- Purpose: holds a small air valve or a push-button station off the frame of a hand-guided gripper. One piece should serve both places.
- Datum: the middle between the unit's two fixing holes, which are 25 apart on the tab's long centre line.
- Unit: 20 thick, held by M5 × 25 screws from its front.
- Place 1: the edge of an upright plate 10 thick, whose near face is 53 from the datum.
- Place 2: the side of a round steel tube 32 across, whose axis is 56 from the datum.
- Both frames are steel and are coated after joining.
- Load: a hand may lean on the buttons with 100 N.
- Quantity: 80 a year.

Both places want a flat strip laid against steel and welded. A tab that reaches 68 mm from the middle of the holes suits both: it runs 12 past the tube's axis, and right across the 10 mm plate edge with 5 to spare. On the other side of that middle it carries on for 22, which makes 90 × 30.

The thickness is 8. The M5 × 25 screws pass 20 of unit and enter 5 mm of thread, one diameter, without coming out behind. A hand of 100 N at 56 from the tube's line gives 5.6 N m, or 5,600 / (30 × 8² / 6) = 18 MPa.

It is cut by laser from S235, and the two M5 holes are tapped in a jig. Their threads are masked while the welded frame is coated.

CAD program (FreeCAD, mm):

```python
"""Valve tab."""

import FreeCAD as App
import Part
from FreeCAD import Vector

TAB = (90, 30, 8)
TAB_HOLES = 68
TAB_PITCH = 25
SIDES = (1, -1)


def rectangle(a, b, thickness, r=4, x=0, y=0):
    box = Part.makeBox(a, b, thickness, Vector(x - a / 2, y - b / 2, -thickness / 2))
    corners = [e for e in box.Edges if e.BoundBox.ZLength > thickness / 2]
    return box.makeFillet(r, corners)


def plate(piece, thickness, *holes):
    """A flat piece about z = 0; holes are (diameter, centres)."""
    for d, centres in holes:
        for x, y in centres:
            piece = piece.cut(Part.makeCylinder(d / 2, thickness + 2, Vector(x, y, -thickness / 2 - 1)))
    return piece


length = TAB[0]

result = plate(
    rectangle(length, TAB[1], TAB[2], 2, TAB[0] - TAB_HOLES - length / 2),
    TAB[2],
    (5, [(k * TAB_PITCH / 2, 0) for k in SIDES]),
)
Part.show(result)
```
